Design the pivot on which a prosthetic finger swings 90° at the knuckle. Two cheeks of the finger, in 7075 aluminium, lie 6.6 to 8.3 mm either side of its middle plane. Their 5 mm holes are countersunk to 5.6 mm at the outer faces. Between them a fixed bronze bush, 13 mm long, offers a running bore of 5.05 mm. The pivot must turn with the cheeks, and nothing may stand out past them, as the next finger moves close by. A person's weight hanging from the finger loads it with about 3.3 kN across. It has to last 300,000 swings in wet surroundings, and every gram on the hand counts. 450 a year.

The pin needs a hard surface in the bush but ends that can be formed, because there is no room for a clip or a head outside the cheeks. So it is turned from 420 stainless, induction-hardened except at its ends, and ground to 5.02 mm. That is 0.02 mm over the cheeks' holes, so it presses in and turns with them, with 0.03 mm of play in the bush. Both soft ends are then spun out into the countersinks, flush at 16.6 mm overall.

A 1.8 mm bore runs right through. It saves a third of a gram and costs under 2% of the bending strength, since the core does little in bending. The section left is 17.2 mm², so double shear is 3,300 / (2 × 17.2) = 96 MPa. The wall of 1.6 mm is thick enough for a hard skin over a tough inside.

The part in build123d (millimetres):

```python
"""Knuckle pin."""

from functools import cache
from build123d import *

KNUCKLE_PIN, KNUCKLE_HEAD, KNUCKLE_BORE = 5, 0.3, 1.8  # pressed in, then spun into a countersink at both ends; hollow for lightness
TIGHT = 0.02
LEAD_IN = 0.3
HUB_HALF = 8.3


def facing(point, way):
    return Plane(Vector(point), z_dir=Vector(way)).location


def both_sides(point, half):
    return [facing((point.X, point.Y, side * half), (0, 0, side)) for side in (1, -1)]


def taper(place, top_d, bottom_d, depth, start=0):
    """A cone from start to depth under a place."""
    return Solid.make_cone(bottom_d / 2, top_d / 2, depth - start, Plane(place).offset(-depth))


def lead_ins(centre, diameter, half, size=LEAD_IN):
    """The chamfers at both mouths of a pin's hole."""
    return [taper(place, diameter + 2 * size, diameter - 2 * size, 2 * size) for place in both_sides(centre, half)]


@cache
def make_knuckle_pin():
    """Hardened where it runs in the bush; its soft ends are spun flush."""
    with BuildPart() as pin:
        Cylinder((KNUCKLE_PIN + TIGHT) / 2, 2 * HUB_HALF)
        add(lead_ins(Vector(), KNUCKLE_PIN, HUB_HALF, KNUCKLE_HEAD))
        Hole(KNUCKLE_BORE / 2)
    return pin.part


result = make_knuckle_pin()
```
